Base of a robot's lifting camera mast. Datum: lead-screw axis on the pedestal's top; x forward, y left.

- Pedestal: 120 × 80 mm, centred at (32, −12), M8 threads at (−16, −41), (32, −41), (79, −41), (79, 16).
- Screw: 10 × 26 × 8 mm ball bearing, 14 × 26 × 4 mm seal above it; 800 N down.
- Motor below: 42 mm round, four M4 threads on a 35 mm circle, on the axes.
- Column above: 60 mm square, M6 threads at (±24, ±24).
- Stop block above: M5 screws at (−84, ±40), (−44, ±40); 800 N down.
- Sheet trough: against x = −94, M5 at y 66 and 85; against y = 98, M5 at x −70 and 20.
- Spare M5 points: x = −94, y −32 and 20.
- Cable gland: M16 × 1.5 at (50, 12).
- Outdoors; 200 a year.

All the neighbours meet on one level, so a single flat plate can hold them. I cut it by laser from 15 mm 6061-T6 and anodise it. The bearing seat is bored, and the other holes are drilled.

The thickness comes from the screw's bearing. The seat is 25.99 mm across and 12 mm deep, for 8 mm of bearing and 4 mm of seal. That leaves a 3 mm web with an 18 mm hole under the outer ring. At 800 N the web shears with 800/(π × 26 × 3) = 3.3 MPa. The same 15 mm gives the edge threads for the trough enough metal on both sides.

The stop block's centre lies 36 mm beyond the pedestal. Its 800 N bends the plate with 29 Nm, about 10 MPa over the pedestal's 80 mm width.

The column's screws enter from below and are countersunk, since the plate lies flat on the pedestal. One corner is cut off, where nothing is fixed.

CAD program (FreeCAD, mm):

```python
"""Mast foot."""

import FreeCAD as App
import Part
from FreeCAD import Vector
from math import cos, radians, sin

X, Y, Z = Vector(1, 0, 0), Vector(0, 1, 0), Vector(0, 0, 1)
COARSE = {3: 0.5, 4: 0.7, 5: 0.8, 6: 1, 8: 1.25, 10: 1.5, 12: 1.75, 16: 2}
SMALL_BORE_GRIP = 0.01
MAST_X = -324
SLIDER_X = -388
FOOT_T = 15
FOOT_BOLTS = [(-16, -41), (32, -41), (79, -41), (79, 16)]
COLUMN_SCREWS, MAST_MOTOR_PCD = [(x, y) for x in (-24, 24) for y in (-24, 24)], 35
TROUGH_REAR = -94
TROUGH_SIDE = 98
TROUGH_SCREWS = (-70, 20)
TROUGH_REAR_SCREWS = (66, 85)
REST_SCREWS = [(x, y) for x in (-20, 20) for y in (-40, 40)]
FOOT_EDGE_SCREWS = (-32, 20)


def polar(r, angle, centre=(0, 0)):
    return centre[0] + r * cos(radians(angle)), centre[1] + r * sin(radians(angle))


def bolt_circle(pcd, count, start=45):
    return [polar(pcd / 2, start + k * 360 / count) for k in range(count)]


def level(points, z):
    return [(x, y, z) for x, y in points]


def drilled(d, depth, along, points, **more):
    return [dict(at=Vector(*p), along=along, d=d, depth=depth, **more) for p in points]


def tapped(d, depth, along, points, blind=False, pitch=None):
    pitch = pitch or COARSE[d]
    core = round((d - pitch) * 4) / 4 if d > 12 else round(d - pitch + 0.01, 1)
    return drilled(core, depth + 3 * pitch * blind, along, points, tap=d, tap_depth=depth)


def drill(piece, holes):
    """Cuts a hole table into the piece; threads stand at their major diameter."""
    cuts = []
    for hole in holes:
        at, along, d = hole["at"], hole["along"], hole["d"]
        cuts.append(rod(d, at, along, hole["depth"]))
        if "tap" in hole:
            cuts.append(rod(hole["tap"], at, along, hole["tap_depth"]))
        if "countersink" in hole:
            sink = hole["countersink"]
            cuts.append(Part.makeCone(sink / 2, d / 2, (sink - d) / 2, at, along))
    return piece.cut(cuts)


def rod(d, start, along, length):
    """A cylinder from its start point."""
    return Part.makeCylinder(d / 2, length, start, along)


SLIDER_OFF = SLIDER_X - MAST_X
MAST_CABLE_AT = (50, 12)
MAST_MOTOR_SCREWS = bolt_circle(MAST_MOTOR_PCD, 4, 0)
MAST_FOOT_HOLES = [
    *drilled(9, FOOT_T, -Z, level(FOOT_BOLTS, FOOT_T)),
    *drilled(4.5, FOOT_T, -Z, level(MAST_MOTOR_SCREWS, FOOT_T)),
    *tapped(16, FOOT_T, -Z, level([MAST_CABLE_AT], FOOT_T), pitch=1.5),
    *drilled(6.6, FOOT_T, Z, level(COLUMN_SCREWS, 0), countersink=13.6),
    *tapped(5, 12, -Y, [(x, TROUGH_SIDE, FOOT_T / 2) for x in TROUGH_SCREWS], blind=True),
    *tapped(5, 12, X, [(TROUGH_REAR, y, FOOT_T / 2) for y in TROUGH_REAR_SCREWS + FOOT_EDGE_SCREWS], blind=True),
    *tapped(5, FOOT_T, -Z, [(SLIDER_OFF + x, y, FOOT_T) for x, y in REST_SCREWS]),
]
MAST_BEARING = (10, 26, 8)  # 6000
MAST_SEAT, MAST_SEAL_T = MAST_BEARING[1] - SMALL_BORE_GRIP, 4
FOOT_SEAT_DEPTH = MAST_BEARING[2] + MAST_SEAL_T  # a lip seal lies over the lower bearing


def mast_foot_flat():
    points = [(TROUGH_REAR, -55), (113, -55), (113, 45), (60, TROUGH_SIDE), (TROUGH_REAR, TROUGH_SIDE)]
    corners = [Vector(x, y, 0) for x, y in points]
    return Part.Face(Part.makePolygon(corners + corners[:1]))


piece = mast_foot_flat().extrude(Z * FOOT_T)
piece = piece.makeFillet(5, [e for e in piece.Edges if e.BoundBox.ZLength > FOOT_T / 2])
piece = piece.cut(rod(MAST_SEAT, Vector(0, 0, FOOT_T), -Z, FOOT_SEAT_DEPTH))
piece = piece.cut(rod(18, Vector(0, 0, 0), Z, FOOT_T))
piece = drill(piece, MAST_FOOT_HOLES)

result = piece.removeSplitter()
Part.show(result)
```
